We need the shaft of a servo motor that gives 7.2 N m peak at up to 3,000 rpm and runs on to 6,000 rpm at less torque. Positions count back from the motor's mounting face. In front, a machine's hub fits on 19 h6, 35 ±1 long, with a 6 x 6 x 25 key and an M6 thread in the end, and must stop short of a pilot that stands 3 proud. A 20 mm lip seal runs from -0.5 to 4.5. A 6004 bearing lies at 6.5 to 18.5 with a DIN 471 circlip before it, and a 6201 at 60.2 to 70.2. Between them sits a rotor pack of 22 bore, 22.5 to 57.5, with an inward tab 3.9 wide and 1.3 high, and a 1.5 mm plate at each end. An encoder hub of 8 bore, held by set screws, covers 73 to 79. The load is 335 N radially at -19 and 167.5 N axially. 20,000 a year.

The neighbours set nearly every diameter, and stress does not: the 335 N load bends the shaft to about 13.5 MPa nominal at the relief under the front bearing's rear end. Plain C45 bar is enough, turned, with milled keyways, a hardened seal track and ground journals.

A 25 mm collar, 2.5 mm long, stops the front bearing on one side and the rotor's plate on the other. Behind it the steps only fall, from 22.04 to 16, 12.01 and 7.98 mm, so plates, pack and rear bearing all go on from the rear. The pack is pressed on with 0.04 mm, and a 4 mm keyway takes its tab.

The step from 19 to 20 mm lies 5 mm before the face and stops a hub 2 mm clear of the pilot. Its edge is ground to 20 degrees, because the seal's lip slides over it. Only the outer 0.15 mm slopes; the 0.35 mm below stays square to stop the hub and could nick the lip, so the seal goes on over a thin sleeve. The output end is 35 mm long, which leaves 1 mm either way for tolerances. At 34 mm, the shortest allowed, nothing would be left for them, and about half the shafts would come out too short. A flat of 0.5 mm on the rear stub takes a set screw.

The model, in OpenSCAD:

```openscad
// Shaft 80.

$fn = 96;
eps = 0.01;

LEAD_IN = 0.4;  // chamfer at bores, spigots and shaft steps
BEARING_TIGHT = 0.01;
KEY_TIGHT = 0.03;  // keyways are P9, to DIN 6885
PITCH = 1.0;  // ISO coarse thread, M6
SHEET = 0.5;  // lamination
ROTOR_TIGHT = 0.04;  // laminations and balance plates on the knurled seat
SEAT_SPARE = 0.6;  // the seat runs on behind the rear plate, for a stack that comes out long
RELIEF_W = 1.5;  // where the grinding wheel runs out
RELIEF_DEEP = 0.3;
LOW_EDGE = 0.15;  // on the 80 shaft's shoulder
END_THREAD = 6;  // M6 in the shaft's end
END_THREAD_DEEP = 15;

// The 80 frame: 2.4 N m at 3,000 rpm, 220 V, 4.5 A; 12 slots, 10 poles.
back = 74;  // rear shield to cover
shaft_d = 19;  // 19 h6, in the middle of the frame's 35 +-1; a hub stops clear of the pilot
shaft_out = 35;
neck_z = -5;
key = [6, 6, 25];  // DIN 6885 A
keyway_deep = 3.5;
key_z = -19;
front_bearing = [20, 42, 12];  // 6004: bore, outside, width
front_z = 6.5;
rear_bearing = [12, 32, 10];  // 6201
rear_z = 60.2;
shaft_clip = [19, 1.3];  // DIN 471 20: groove's diameter and width
collar_d = 25;  // steps of the shaft
seat_d = 22;
shoulder_d = 16;
encoder_z = back;
stack_z = 22.5;
sheets = 70;
tab = [4, 1.5];
balance_thick = 1.5;  // the plates stop the magnets, and the front one turns in the mouth of the bearing's seat

STUB_D = 8;
STUB_END = 5;
STUB_FLAT = 0.5;  // under the first set screw

stack_end = stack_z + sheets * SHEET;
clip_z = front_z + front_bearing[2];  // The rear face of the front bearing.
wave_z = rear_z + rear_bearing[2];  // The rear face of the rear bearing.
seat_from = stack_z - balance_thick;
seat_to = stack_end + balance_thick + SEAT_SPARE;

// Diameter and end of each step of the shaft, from the front.
shaft_steps = [
    [shaft_d, neck_z],
    [front_bearing[0] + BEARING_TIGHT, clip_z],
    [collar_d, seat_from],
    [seat_d + ROTOR_TIGHT, seat_to],
    [shoulder_d, rear_z],
    [rear_bearing[0] + BEARING_TIGHT, wave_z + 0.6],
    [STUB_D - 0.02, encoder_z + STUB_END]
];
r = [for (step = shaft_steps) step[0] / 2];
z = [for (step = shaft_steps) step[1]];

// The shaft from its front end to its rear end, with a chamfer at each step.
shaft_contour = [
    [r[0] - 0.8, -shaft_out], [r[0], 0.8 - shaft_out],
    // a low step is turned square, and ground to a small edge of 20 degrees for the seal's lip
    [r[0], z[0]], [r[1] - LOW_EDGE, z[0]], [r[1], z[0] + LOW_EDGE / tan(20)],
    [r[1], z[1]], [r[2] - LEAD_IN, z[1]], [r[2], z[1] + LEAD_IN],
    [r[2], z[2] - LEAD_IN], [r[2] - LEAD_IN, z[2]], [r[3], z[2]],
    [r[3], z[3] - LEAD_IN], [r[3] - LEAD_IN, z[3]], [r[4], z[3]],
    [r[4], z[4]], [r[5], z[4]],
    [r[5], z[5] - LEAD_IN], [r[5] - LEAD_IN, z[5]], [r[6], z[5]],
    [r[6], z[6] - LEAD_IN], [r[6] - LEAD_IN, z[6]]
];

// Diameter, start and width of the circlip's groove and of the two grinding reliefs.
shaft_grooves = [
    [shaft_clip[0], front_z - shaft_clip[1], shaft_clip[1]],
    [front_bearing[0] - 2 * RELIEF_DEEP, clip_z - RELIEF_W, RELIEF_W],
    [rear_bearing[0] - 2 * RELIEF_DEEP, rear_z, RELIEF_W]
];

// Width, floor radius, start and end (over the round ends) of the output keyway and of the one that clocks the rotor laminations.
keyways = [
    [key[0] - KEY_TIGHT, shaft_d / 2 - keyway_deep, key_z - key[2] / 2, key_z + key[2] / 2],
    [tab[0], seat_d / 2 - tab[1], stack_z - tab[0] / 2, seat_to + tab[0] / 2]
];

// Half section of a blind tapped hole whose mouth is at the origin; it runs along +y.
module tapped(d, thread) {
    core = (d - PITCH) / 2;
    depth = thread + 3 * PITCH;
    polygon([
        [-eps, -eps], [d / 2, -eps], [d / 2, thread],
        [core, thread], [core, depth], [-eps, depth]
    ]);
}

module shaft_section() {
    difference() {
        polygon(concat([[0, -shaft_out]], shaft_contour, [[0, z[6]]]));
        for (groove = shaft_grooves)
            translate([groove[0] / 2, groove[1]])
                square([(collar_d + 2 - groove[0]) / 2, groove[2]]);
        translate([0, -shaft_out])
            tapped(END_THREAD, END_THREAD_DEEP);
    }
}

module keyway(width, floor_r, start, end) {
    translate([-floor_r, 0, 0])
        rotate([0, -90, 0])
            linear_extrude(height = collar_d)
                hull()
                    for (x = [start + width / 2, end - width / 2])
                        translate([x, 0])
                            circle(d = width);
}

difference() {
    rotate_extrude()
        shaft_section();
    for (k = keyways)
        keyway(k[0], k[1], k[2], k[3]);
    translate([STUB_FLAT - STUB_D / 2 - 2, -STUB_D / 2, encoder_z])
        cube([2, STUB_D, STUB_END + eps]);
}
```
